A chair carousel's arm brings its idle drive shaft over a motor-driven head. The part wanted here hangs on that shaft and carries two rollers into the head's slot, to take over its turn. Heights are from the head's top face.

- Shaft: 18 mm, with a 6 × 6 × 14 key, round at one end, which points toward one of the rollers. Its shoulder is at 24 mm and its end at 9.5 mm. A washer of 28 × 4 mm, under an M6 screw, clamps the part against the shoulder.
- Slot: 20 mm wide and 15 mm deep.
- Rollers: cam followers 19 mm across and 11 mm wide, with a collar 0.6 mm thick on each side and M8 studs 20 mm long. They stand 32 mm to each side of the shaft and reach at least 9 mm into the slot.
- The arm's underside is at 27 mm; nothing may touch it or the head.
- Torque: 40 Nm at peak.
- Paint mist and solvent are about.
- 90 a year.

Two rollers 64 mm apart share 40 Nm as 625 N each. The key presses on its slot with about 162 MPa along its straight 11 mm, which C45 stands without hardening.

The heights decide the shape. To reach 9.6 mm into the slot, the followers must seat 2 mm above the head. If the whole underside lay there, the washer would hang 2 mm below the head's top and strike it, being wider than the slot. So the body is a 15 mm plate with its underside at 9 mm, and two bosses, 18 mm across, drop 7 mm to the followers. The washer then clears the head by 5 mm.

Above, only 3 mm remains to the arm. The stud nuts are therefore sunk in pockets 20 mm wide and 10 mm deep, which also admit a socket. The studs sit in 8 mm reamed holes, 12 mm long, that keep the rollers upright.

The outline is 130 × 50 mm. It is milled from bar, and the bosses are left standing.

The part in CadQuery (millimetres):

```python
"""Dog."""

import cadquery as cq

KEYS = {18: (6, 6, 3.5)}  # DIN 6885: shaft: width, height, depth in it

DOG = (130, 50, 15)
DOG_BORE = 18
ROLLER_X = 32
ROLLER_STUD = (8, 20, 10)
DOG_BOSS, DOG_NUT_ROOM, ROLLERS = (18, 7), (20, 10), [(-ROLLER_X, 0), (ROLLER_X, 0)]  # diameter and height; the stud sits in a reamed hole, its nut sunk in the dog


def keyway_reach(d):
    _, height, depth = KEYS[d]
    return d / 2 + height - depth + 0.3


def make_dog():
    """Two bosses carry the cam followers' shoulders down to the slot head. z = 0 is the plate's underside, 9 mm above the head's top face."""
    length, width, thickness = DOG
    boss, drop = DOG_BOSS
    reach = keyway_reach(DOG_BORE)
    bosses = cq.Workplane("XY").pushPoints(ROLLERS).circle(boss / 2).extrude(-drop)
    return (
        cq.Workplane("XY")
        .rect(length, width)
        .extrude(thickness)
        .edges("|Z")
        .fillet(10)
        .union(bosses)
        .faces(">Z")
        .workplane(origin=(0, 0, 0))
        .cskHole(DOG_BORE, DOG_BORE + 1, 90)  # its mouth has a lead-in
        .faces(">Z")
        .workplane(origin=(0, 0, 0))
        .center(reach / 2, 0)
        .rect(reach, KEYS[DOG_BORE][0])
        .cutThruAll()
        .faces(">Z")
        .workplane(origin=(0, 0, 0))
        .pushPoints(ROLLERS)
        .cboreHole(ROLLER_STUD[0], *DOG_NUT_ROOM)
    )


result = make_dog()
```
